Sliding jaw for a pneumatic micro gripper; each gripper has two alike, so 10,000 a year. Datum: gripper axis and guide-pin height, jaw open. It slides 2 mm inward.

- Guides: two hardened 2 mm pins along the travel, 5.5 mm apart, ending 9.4 from the axis, between cheeks 5.1 apart. Floor at −3.8. Play at the finger's screw: 0.03 mm at most.
- Drive: a wedge, 11 mm long, with a vee pocket 3.2 wide. Ramps lean 35° from vertical; the root is 2.8 wide with a central ridge of 1.6. The root rises from −8.7 to −5.84, the wedge's top to −1.64.
- Return spring: 2.8 mm outside, at height 1.2, ends 7.8 from the axis.
- Cover: underside at 3.5, within 3.1 of the axis. This cap goes on from above over both jaws, pushed in until they meet at the axis; it has room for them to 10.3 from the axis.
- Finger: foot 3 mm wide, 10.3 from the axis; M2.5 screw entering 4 mm.

Loads: 10 N and 0.1 N·m; the ramp pushes 29 N inward.

This much shape in a 10 mm piece would take long milling, so at 10,000 a year it is metal injection moulded in stainless steel 420. Only what needs accuracy is cut afterwards: guide grooves and thread.

The jaw is 4.95 mm wide, clear of the cheeks, so only the pins guide it. Round grooves, 0.73 mm deep, run its full 10.1 mm length. They are 0.015 mm larger than the pins, which gives about 0.02 mm of up-and-down play at the finger's screw when open.

A lug 2.8 mm wide reaches into the vee with a 35° flank. Its toe is 0.6 mm thick and lands between ramp and ridge. Outside the lug the underside is relieved to −1.5, where the wedge rises.

The finger's foot sits in a 3 mm slot, 0.8 deep. The thread below it is 4.7 mm long and opens into a hollow, so the tap runs through. The spring's pocket is 3 mm across and 5 deep, and leaves 1.25 mm to the thread.

CAD program (build123d, mm):

```python
"""Jaw. Slides on both guide pins, and its lug lies in the vee of the piston's wedge.
x counts outward from the jaw's inner face, which is 2.8 from the gripper's axis when open; heights count from the guide pins.
With stock at 0 the grooves have their finished size."""

from math import radians, tan
from build123d import *

JAW_STROKE = 2
RAMP_ANGLE = 35  # from the piston's axis; with ramps and pins greased (friction 0.1) it leaves 8 N a jaw at 6 bar
RAMP_RISE = 1 / tan(radians(RAMP_ANGLE))
PISTON_STROKE = JAW_STROKE * RAMP_RISE
BORE_Z = 20.2  # back of the wedge's piston when the jaw is open; this and PIN_Z are heights above the gripper's tail
PIN_Z = 40.3
EDGE = 0.1
PIN_D = 2
PIN_Y = 2.75
VEE_T, VEE_ROOT_W, VEE_ROOT_H = 3.2, 2.8, 11.4  # a pocket, whose side walls tie both ramps together
JAW_L, JAW_W = 10.1, 4.95
JAW_X = 2.8  # inner face from the axis when open; pushed right in, the jaws let the cap pass
JAW_TOP, JAW_BACK, JAW_BOTTOM = 4, 3.3, -3.7
PAD_X, FINGER_X = 3.1, 7.5
SLOT_W, SLOT_DEPTH = 3, 0.8  # locates the finger
FINGER_FACE = JAW_TOP - SLOT_DEPTH
FINGER_THREAD = 2.5
JAW_CHAMFER, JAW_CORNER, GROOVE_MOUTH = 0.2, 0.5, 0.3
GUIDE_PLAY = 0.015  # groove over pin; jaws are gauged across their grooves, housings between their pins, and paired
JAW_BELLY, HOLLOW_W, HOLLOW_R = -1.5, 2.6, 0.5  # cored hollow that the tap runs out into
LUG_W, LUG_R = VEE_T - 0.4, 0.3
RELIEF_X = 5  # the wedge rises between lug and skirt
LUG_TIP = VEE_ROOT_W / 2 + JAW_STROKE - JAW_X  # lands between ramp and ridge at the end of the stroke
LUG_BOTTOM = BORE_Z + VEE_ROOT_H + PISTON_STROKE - PIN_Z
POCKET_D, POCKET_DEPTH, POCKET_H = 3, 5, 1.2  # seat of the jaw spring


def at_height(z, outline):
    return Plane.XY.offset(z) * outline


def jaw_hollow():
    """The roof of the hollow in the jaw's underside."""
    with BuildSketch() as roof:
        with Locations((FINGER_X, 0)):
            RectangleRounded(SLOT_W, HOLLOW_W, HOLLOW_R)
    return at_height(JAW_BELLY, roof.sketch)


stock = 0
tapped = True

slot_in, slot_out = FINGER_X - SLOT_W / 2, FINGER_X + SLOT_W / 2
groove_r, hollow = (PIN_D + GUIDE_PLAY) / 2, jaw_hollow()
with BuildPart() as jaw:
    with BuildSketch(Plane.XZ) as side:
        Polygon((0, JAW_BELLY), (RELIEF_X, JAW_BELLY), (RELIEF_X, JAW_BOTTOM), (JAW_L, JAW_BOTTOM), (JAW_L, JAW_TOP),
                (slot_out, JAW_TOP), (slot_out, FINGER_FACE), (slot_in, FINGER_FACE), (slot_in, JAW_TOP),
                (PAD_X, JAW_TOP), (PAD_X, JAW_BACK), (0, JAW_BACK), align=None)
        fillet(side.vertices().sort_by_distance((RELIEF_X, JAW_BELLY))[0], HOLLOW_R)
        fillet([v for v in side.vertices() if v.X > EDGE and 0 < v.Y < JAW_TOP - EDGE], EDGE)
    extrude(amount=JAW_W / 2, both=True)
    chamfer(jaw.faces().filter_by(Plane.XZ).edges(), JAW_CHAMFER)
    # edges of both ribs
    with BuildSketch(Plane.XZ) as ribs:
        add(side.sketch_local)
        chamfer(ribs.vertices().group_by(Axis.Y)[-1], EDGE)
    extrude(amount=JAW_W, both=True, mode=Mode.INTERSECT)
    # corners of the outer end
    with BuildSketch() as plan:
        Rectangle(JAW_L, JAW_W, align=(Align.MIN, Align.CENTER))
        chamfer(plan.vertices().group_by(Axis.X)[-1], JAW_CORNER)
    extrude(amount=JAW_L, both=True, mode=Mode.INTERSECT)
    # lug, with a rounded toe
    with BuildSketch(Plane.XZ) as lug:
        Polygon((0, LUG_BOTTOM), (LUG_TIP, LUG_BOTTOM), (LUG_TIP + (JAW_BELLY - LUG_BOTTOM) / RAMP_RISE, JAW_BELLY),
                (0, JAW_BELLY), align=None)
        fillet(lug.vertices().group_by(Axis.Y)[0], LUG_R)
    extrude(amount=LUG_W / 2, both=True)
    # guide grooves, with a lead-in at both ends
    for end, mouth in ((Plane.YZ.offset(JAW_L), GROOVE_MOUTH), (-Plane.YZ, JAW_CHAMFER)):
        with Locations(end):
            with Locations((-PIN_Y, 0), (PIN_Y, 0)):
                CounterSinkHole(groove_r - stock, groove_r + mouth, counter_sink_angle=90)
    # hollow under the finger thread
    extrude(hollow, amount=JAW_BOTTOM - JAW_BELLY, mode=Mode.SUBTRACT)
    # spring pocket
    with Locations(Plane((0, 0, POCKET_H), z_dir=(-1, 0, 0))):
        CounterSinkHole(POCKET_D / 2, POCKET_D / 2 + EDGE, POCKET_DEPTH, counter_sink_angle=90)
    if tapped:
        with Locations((FINGER_X, 0, FINGER_FACE)):
            Hole(FINGER_THREAD / 2)

result = jaw.part
```
